- Closes the lower front of a robot's brush hood against spray, and carries four sensors that look down for the panel's edge.
- Datum: the hood's front face, y 0 with y rearward; x 0 in the middle; z 0 on the glass.
- Hood: M4 nuts at x 0, ±291 and ±582, z 66.
- End plates: outer faces at x ±656, each with an M4 thread at y 34, z 64, and an M5 screw into a pipe at y 20, z 66.
- Sensors: 31 wide, 23 high, at x ±232 and ±540, lower faces at z 28, with two 3.2 holes 24 apart at z 48.
- A clamping band covers the outside from z 46 to 74.
- The head can tilt 1.5 degrees down about a pivot at y 218. Hard parts must then still clear 10 mm.
- Spray and sun; 300 a year.

The sensors need a firm, straight carrier right at the front, so this is metal and not a rubber flap. I laser-cut it from 1.5 mm 5052 and fold a 50 mm return at each end. The returns wrap the end plates and reach past both end screws. They stiffen only the ends: between them the strip, 1315 mm long, is kept straight by the hood and the band that clamp it, with a screw every 291 mm.

Its lower edge is at 17 mm. The tilt lowers the front by 218 × sin 1.5° = 5.7 mm, so 11 remain. The edge still hangs 11 mm below the sensors and shields them from knocks.

The top ends at 74, level with the band. The sensors hang on flush studs pressed into 3 mm holes, because the band lies over them and screw heads would hold it off. The hood's screws pass 4.5 holes, which give some room over the long row.

The part in build123d (millimetres):

```python
"""Skirt. The hood's front face, the brief's y 0, lies at y = -556 here; x and z are as in the brief."""

from build123d import *

LEFT, RIGHT = SIDES = (1, -1)
PY = (0, 1, 0)
CLEAR = {3: 3.4, 4: 4.5, 5: 5.5, 6: 6.6}
THIN = 1.5
END_SENSOR_X = 540
SENSOR_Z = 28
SENSOR = (31, 12, 23)
SENSOR_STUD_XS = (-12, 12)
TRACK_X = 232
END_IN, END_T = 652, 4
END_OUT = END_IN + END_T
HOOD_FRONT = -556
SKIRT_Z = 17
SKIRT_TOP = 74
SKIRT_RETURN = 50
SKIRT_SCREW_Z = 66
SKIRT_END_SCREW = (-522, 64)
STATIONS = [291 * k for k in range(-2, 3)]  # screws into the hood's nuts
FRONT_PIPE = (-536, 66)


def outline(corners, plane=Plane.XY):
    """A sketch through corners (u, v), or (u, v, radius) where they are rounded."""
    with BuildSketch(plane) as sketch:
        Polygon(*[c[:2] for c in corners], align=None)
        for u, v, radius in [c for c in corners if len(c) > 2]:
            fillet(sketch.vertices().sort_by_distance((u, v, 0))[0], radius)
    return sketch.sketch


def slab(corners, plane, thickness, mode=Mode.ADD):
    extrude(outline(corners, plane), amount=thickness, dir=plane.z_dir, mode=mode)


def rod(points, way, d, length, mode=Mode.ADD):
    with Locations(*[Plane(p, z_dir=way) for p in points]):
        Cylinder(d / 2, length, align=(Align.CENTER, Align.CENTER, Align.MIN), mode=mode)


def drill(points, way, d, depth):
    rod(points, way, d, depth, Mode.SUBTRACT)


def folded(points, t, radii):
    """The section of a folded sheet that lies to the left of the line through points; radii: inside, one for each bend."""
    ways = [(Vector(*b) - Vector(*a)).normalized() for a, b in zip(points, points[1:])]
    near, far = [], []
    for point, a, b, r in zip(points, ways[:1] + ways, ways + ways[-1:], [0, *radii, 0]):
        shift = Vector(-a.Y - b.Y, a.X + b.X) * (t / (1 + a.dot(b)))
        rounds = [(r + t,), (r,)][:: 1 if a.cross(b).Z > 0 else -1] if r else [(), ()]
        near.append((*point, *rounds[0]))
        far.append((point[0] + shift.X, point[1] + shift.Y, *rounds[1]))
    return near + far[::-1]


def at_y(y, points):
    return [(x, y, z) for x, z in points]


SENSOR_XS = [s * x for x in (END_SENSOR_X, TRACK_X) for s in SIDES]
SENSOR_STUDS = [(x + dx, SENSOR_Z + SENSOR[2] - 3) for x in SENSOR_XS for dx in SENSOR_STUD_XS]

x, y = END_OUT + THIN, HOOD_FRONT - THIN
with BuildPart() as part:
    slab(folded([(-x, y + SKIRT_RETURN), (-x, y), (x, y), (x, y + SKIRT_RETURN)], THIN, [THIN] * 2), Plane.XY.offset(SKIRT_Z), SKIRT_TOP - SKIRT_Z)
    drill([(u, y, SKIRT_SCREW_Z) for u in STATIONS], PY, CLEAR[4], THIN)
    drill(at_y(y, SENSOR_STUDS), PY, 3, THIN)  # for flush studs
    for side in SIDES:
        drill([(side * x, *FRONT_PIPE)], (-side, 0, 0), CLEAR[5], THIN)
        drill([(side * x, *SKIRT_END_SCREW)], (-side, 0, 0), CLEAR[4], THIN)

result = part.part
```
